A frameless motor in a leg-worn drive needs a housing. The datum is the frame's face on the motor's axis; y points away from the driven joint.

- Stator: 60 mm across, from 4 to 18 mm high. Its windings are 56 mm across and reach 21.5 mm.
- Front shaft bearing: 8 x 16 x 5 mm, from 18 to 23 mm.
- Frame: a 59.96 mm spigot, 1.5 mm high; M3 threads at (±23.5, -28) and (±14, 34).
- A pulley with 21 mm flanges sits above. Its belt leaves toward -y and pulls with 111 N at 30.8 mm. Loose leads pass on the +y side and must not touch it.
- A plate with its underside at 37 mm needs a foot at (-13.5, 23.4) for an M3 screw that reaches 5 mm in.
- The motor's plug, 11.8 x 8.5 mm, must pass out through the top.
- The cover leaves 65 mm of width.
- 0.95 Nm peak; the windings' heat must get out.
- 200 a year.

The rotor's small air gap depends on stator and bearing sharing one axis, so both seats are milled in one set-up, in 6061, which also leads heat to the frame.

The stator is bonded into a 60.04 mm bore against a 1 mm ledge. The same bore drops over the frame's spigot and centres the motor. Outside it is 64 mm across, with walls of about 2 mm, which just fits the cover. The screw ears therefore stand toward ±y, where there is room.

The top is 2 mm thick over the windings. A 22 mm hub below it holds the bearing, whose middle is 10.3 mm from the belt's. Five 9 mm holes let heat out. A 15 mm hole passes the plug, which is 14.5 mm corner to corner.

A 2 mm wall, 13 mm high, curves round the pulley's far side and keeps leads off. Beside it an 8 mm post carries the plate.

The part in OpenSCAD (millimetres):

```openscad
// Motor bell. The frame's face, the brief's datum, lies at z = 7.

$fn = 180;
EPS = 0.01;

PITCH = 0.5;  // M3
CLEAR = 3.4;  // M3
DRILL_POINT = 0.182;  // 140 degrees, as a share of the diameter
LEAD = 0.3;  // lead-in chamfer
PRESS = 0.007;
BOND = 0.04;  // play of bonded seats
SMALL_BEARING = [8, 16, 5];
SMALL_SEAT = SMALL_BEARING[1] - PRESS;
LUG_BLEND = 5;
CAP_LIP_D = 13;
STATOR_D = 60;
STACK_HIGH = 25;
LAND = 7;
BELL_D = 64;
BELL_ROOM_D = 58;
BELL_CEILING = 29;
BELL_TOP = 31;
BELL_FLANGE = 11;
BELL_SCREWS = [[-23.5, -28], [23.5, -28], [-14, 34], [14, 34]];
BELL_EAR_R = 3.5;
BELL_HUB_D = 22;
BELL_VENTS = [for (a = [30:60:270]) polar(22, a)];
BELL_VENT_D = 9;
LEAD_HOLE = polar(21, -30);
LEAD_HOLE_D = 15;  // the motor's plug passes it
GUARD_R = 13.5;  // a wall that keeps loose leads off the pulley
GUARD_T = 2;
GUARD_ARC = [10, 170];
BELL_POST = polar(27, 120);  // the foot for the plate above
BELL_POST_THREAD = 6.5;
FRONT_BEARING_Z = 25;
POST_D = 8;
BRIDGE_LOW = 44;

function polar(r, angle, centre = [0, 0]) = centre + r * [cos(angle), sin(angle)];

module bosses(spots, d, z0, z1) {
    for (spot = spots)
        translate([spot[0], spot[1], z0])
            cylinder(d = d, h = z1 - z0);
}

// Through holes, open at both ends.
module holes(spots, d, z0, z1) {
    bosses(spots, d, z0 - EPS, z1 + EPS);
}

// A bore with a lead-in, open at the bottom.
module seat(d, mouth, floor) {
    rotate_extrude()
        polygon([
            [0, mouth - EPS],
            [d / 2 + LEAD, mouth - EPS],
            [d / 2 + LEAD, mouth],
            [d / 2, mouth + LEAD],
            [d / 2, floor],
            [0, floor]
        ]);
}

// A blind thread from above; the core hole goes three pitches further
// and ends in the drill's point.
module tapped(spot, m, mouth, floor) {
    core = m - PITCH;
    core_floor = floor - 3 * PITCH;
    translate(spot)
        rotate_extrude()
            polygon([
                [0, mouth + EPS],
                [m / 2, mouth + EPS],
                [m / 2, floor],
                [core / 2, floor],
                [core / 2, core_floor],
                [0, core_floor - core * DRILL_POINT]
            ]);
}

// A disc with round lugs, blended into it.
module bell_outline() {
    offset(r = -LUG_BLEND)
        offset(delta = LUG_BLEND) {
            circle(d = BELL_D);
            for (spot = BELL_SCREWS)
                translate(spot)
                    circle(r = BELL_EAR_R);
        }
}

module pulley_guard() {
    first = GUARD_ARC[0];
    last = GUARD_ARC[1];
    polygon(concat(
        [for (a = [first:2:last]) polar(GUARD_R + GUARD_T / 2, a)],
        [for (a = [5:5:175]) polar(GUARD_T / 2, last + a, polar(GUARD_R, last))],
        [for (a = [last:-2:first]) polar(GUARD_R - GUARD_T / 2, a)],
        [for (a = [5:5:175]) polar(GUARD_T / 2, first + 180 + a, polar(GUARD_R, first))]
    ));
}

module shell() {
    difference() {
        union() {
            translate([0, 0, LAND])
                linear_extrude(BELL_FLANGE - LAND)
                    bell_outline();
            bosses([[0, 0]], BELL_D, BELL_FLANGE, BELL_TOP);
        }
        seat(STATOR_D + BOND, LAND, STACK_HIGH);
        bosses([[0, 0]], BELL_ROOM_D, LAND - EPS, BELL_CEILING);
    }
}

difference() {
    union() {
        shell();
        bosses([[0, 0]], BELL_HUB_D, FRONT_BEARING_Z, BELL_CEILING + EPS);
        translate([0, 0, BELL_TOP - EPS])
            linear_extrude(BRIDGE_LOW - BELL_TOP + EPS)
                pulley_guard();
        bosses([BELL_POST], POST_D, BELL_TOP - EPS, BRIDGE_LOW);
    }
    seat(SMALL_SEAT, FRONT_BEARING_Z, FRONT_BEARING_Z + SMALL_BEARING[2]);
    holes([[0, 0]], CAP_LIP_D, FRONT_BEARING_Z, BELL_TOP);
    holes(BELL_VENTS, BELL_VENT_D, BELL_CEILING, BELL_TOP);
    holes([LEAD_HOLE], LEAD_HOLE_D, BELL_CEILING, BELL_TOP);
    holes(BELL_SCREWS, CLEAR, LAND, BELL_FLANGE);
    tapped(BELL_POST, 3, BRIDGE_LOW, BRIDGE_LOW - BELL_POST_THREAD);
}
```
